Between the spinning blade rows of a vacuum pump stand rings of fixed vanes. Each ring comes as two halves, because the rotor is one piece and already in place. This is one half. Heights are in mm from the seat under its rim.

- Seat: a ring, 102 bore and 106.9 outside. A similar ring clamps the rim from above; its skirt, 107 bore, surrounds the rim.
- Rotor: 46 hub, 100 over the blade tips. The row below ends at -2.5, the row above starts at 3.5. Once seated, keep 1 mm from all of it.
- The half slides in sideways over the seat, then drops onto it.
- Rotor blades stand at 30° to the disc's plane, 40° in the top row, top edge leading; they turn clockwise from above at 60,000 rpm. The vanes must lean the other way.
- High vacuum, bake-out at 100 °C, no coatings.
- Six per pump, 9,000 a year; low cost matters.

At 9,000 a year, milling each vane would cost too much. I stamp the half from 0.5 mm sheet and twist the vanes in the die. 5052-H32 is soft enough for that.

There are 24 vanes per half, joined to a rim and an inner ring by necks 1.2 mm wide, where the twist takes place. All come from one flat blank with 0.6 mm slits between them, so twisted vanes cannot overlap. They stand at 30 degrees, against the rotor's lean.

The widest part of a vane is 5.8 mm, so it stands 5.8 × sin 30° + 0.5 × cos 30° = 3.3 mm high. That just passes between the seat and the blades above, 3.5 mm apart, as the half slides in. Once seated, it clears the lower blades by 1.08 mm and the upper ones by 1.58.

The inner ring's 48 mm bore clears the hub by 1 mm. The rim is 106.8 mm across, so the skirt centres it. Each half stops 0.15 mm short of the split, so the two never push each other out.

CAD program (build123d, mm):

```python
"""Upper stator half. z = 0 is the middle of the sheet, 0.25 above the seat."""

from math import pi, tan
from build123d import *

CUT = Mode.SUBTRACT


def revolved(contour):
    with BuildPart() as solid:
        with BuildSketch(Plane.XZ):
            Polygon(*[(d / 2, z) for d, z in contour], align=None)
        revolve(axis=Axis.Z)
    return solid.part


def ring(bore, outside, z0, z1):
    return revolved([(bore, z0), (outside, z0), (outside, z1), (bore, z1)])


STACK_PLAY = 0.2
STACK_D = 110
NEST_D = 107
SHEET, VANES, VANE_TIP_R, VANE_SLIT, VANE_NECK, TWIST_L, INNER_RING_W = 0.5, 48, 49, 0.6, 1.2, 1.2, 1.8
UPPER_STATOR = (27, 30)
STATOR_D = NEST_D - STACK_PLAY


def vane_sections(root, angle):
    """(radius, width, twist) along a stator vane: flat necks at both rings, twisted between them."""
    return [(root - TWIST_L - 0.4, VANE_NECK, 0), (root - TWIST_L, VANE_NECK, 0),
            *[(r, 2 * r * tan(pi / VANES) - VANE_SLIT, angle) for r in (root, VANE_TIP_R)],
            (VANE_TIP_R + TWIST_L, VANE_NECK, 0), (VANE_TIP_R + TWIST_L + 0.4, VANE_NECK, 0)]


def stator_rings(root):
    """(inner, outer) radius of the inner ring and of the rim."""
    return (root - TWIST_L - INNER_RING_W, root - TWIST_L - 0.2), (VANE_TIP_R + TWIST_L + 0.2, STATOR_D / 2)


def make_stator_half(root, angle):
    with BuildPart() as vane:
        for r, width, twist in vane_sections(root, angle):
            with BuildSketch(Plane.YZ.offset(r)):
                Rectangle(width, SHEET, rotation=twist)
        loft(ruled=True)
    with BuildPart() as half:
        for inner, outer in stator_rings(root):
            add(ring(2 * inner, 2 * outer, -SHEET / 2, SHEET / 2))
        with Locations((0, VANE_SLIT / 4)):
            Box(STACK_D, STACK_D, SHEET * 2, align=(Align.CENTER, Align.MAX, Align.CENTER), mode=CUT)
        with PolarLocations(0, VANES // 2, 180 / VANES, 180):
            add(vane.part, clean=False)
    return half.part


result = make_stator_half(*UPPER_STATOR)
```
